Two inductive switches on a gripper must report "closed" and "open". Design the piece they look at. It rides on a 2.48 mm pin that moves 3.5 mm to the right as the jaw opens. A collar on the pin holds its underside 0.4 above the body's top face, and the pin rises 5.3 above the collar.

From the pin's axis, jaw closed: the switches are 4 mm across, with axes 4.95 left and 1.45 right and 2.9 above the underside. Their faces lie 4.0 behind the axis. Their range is 0.8 mm on steel.

Under the pin's path, the body has a keyway 3.4 wide and 1.6 deep, straight from 6.3 left of the pin to the body's side, 7.7 right of it. The piece must not turn on the pin, even when knocked with 100 N at its end. Indoor use, 500 a year.

The switches need steel near them at one end of travel and far away at the other. I mill a bar 16 × 6 × 6 mm over its pad from free-cutting steel and nickel-plate it against rust.

One pad does both signals. It is 5.2 wide, centred 3.5 left of the pin, and passes 0.4 from the faces. It covers the left switch's axis for the first 1.15 mm of travel and the right one's for the last 1.15. Beside it the facing steel is 2.4 mm away, three times the range.

A 2-56 set screw from the right end locks the bar on the pin, but friction alone would not stop it turning. Two keys, 3.1 wide and 1.8 deep, run in the keyway on either side of the pin. When open, the right key bears only to 4.2 mm out, so 100 N at the end loads it with up to 100 × 8 / 4.2 = 190 N.

The model, in FreeCAD:

```python
"""Target bar. The pin's axis is Y, the underside Y = 0."""

import FreeCAD as App
import Part
from FreeCAD import Vector

UNC_2_D = 2.18
JAW_TRAVEL = 3.5
TRACK_Z = 10.5
PIN_X, PIN_Z = 11.3, 17.7
SWITCH_GAP = 0.4
SWITCH_X = (6.35, 12.75)
CLAMP_W = 6.35
SWITCH_Z = TRACK_Z + CLAMP_W / 2
SWITCH_RANGE = 0.8
BAR_L = 16
BAR_W = 4.76
BAR_H = 6
PAD_W, PAD_H, PAD_R = 5.2, 5.3, 1.25
PAD_X, PAD_Z = (sum(SWITCH_X) - JAW_TRAVEL) / 2 - PIN_X, SWITCH_Z + SWITCH_GAP - PIN_Z
RELIEF_Z = SWITCH_Z + 3 * SWITCH_RANGE - PIN_Z
LOCK_Z = 0.35  # the set screw lies midway between the relief and the front face; its tip still covers the pin's crown
KEY_W, KEY_H, KEY_FROM, KEY_TO = 3.1, 1.8, 2.4, 6  # a key each side of the pin runs in the body's keyway and keeps the bar square
PIN_HOLE = 2.5

bar = Part.makeBox(BAR_L, BAR_H, BAR_W, Vector(-BAR_L / 2, 0, -BAR_W / 2))

# Pad for the switches, and the reliefs beside it
bar = bar.fuse(Part.makeBox(BAR_L, PAD_H, -PAD_Z, Vector(-BAR_L / 2, 0, PAD_Z)))
for x in (PAD_X - PAD_W / 2 - BAR_L, PAD_X + PAD_W / 2):
    relief = Part.makeBox(BAR_L, PAD_H, BAR_W, Vector(x, 0, RELIEF_Z - BAR_W))
    upright = [e for e in relief.Edges if e.BoundBox.YLength > PAD_H / 2]
    bar = bar.cut(relief.makeFillet(PAD_R, upright))

for x in (-KEY_TO, KEY_FROM):
    bar = bar.fuse(Part.makeBox(KEY_TO - KEY_FROM, KEY_H, KEY_W, Vector(x, -KEY_H, -KEY_W / 2)))
bar = bar.removeSplitter()

bar = bar.cut(Part.makeCylinder(PIN_HOLE / 2, BAR_H + 2, Vector(0, -1, 0), Vector(0, 1, 0)))
bar = bar.cut(Part.makeCylinder(UNC_2_D / 2, BAR_L / 2, Vector(0, BAR_H / 2, LOCK_Z), Vector(1, 0, 0)))

result = bar.removeSplitter()
Part.show(result)
```
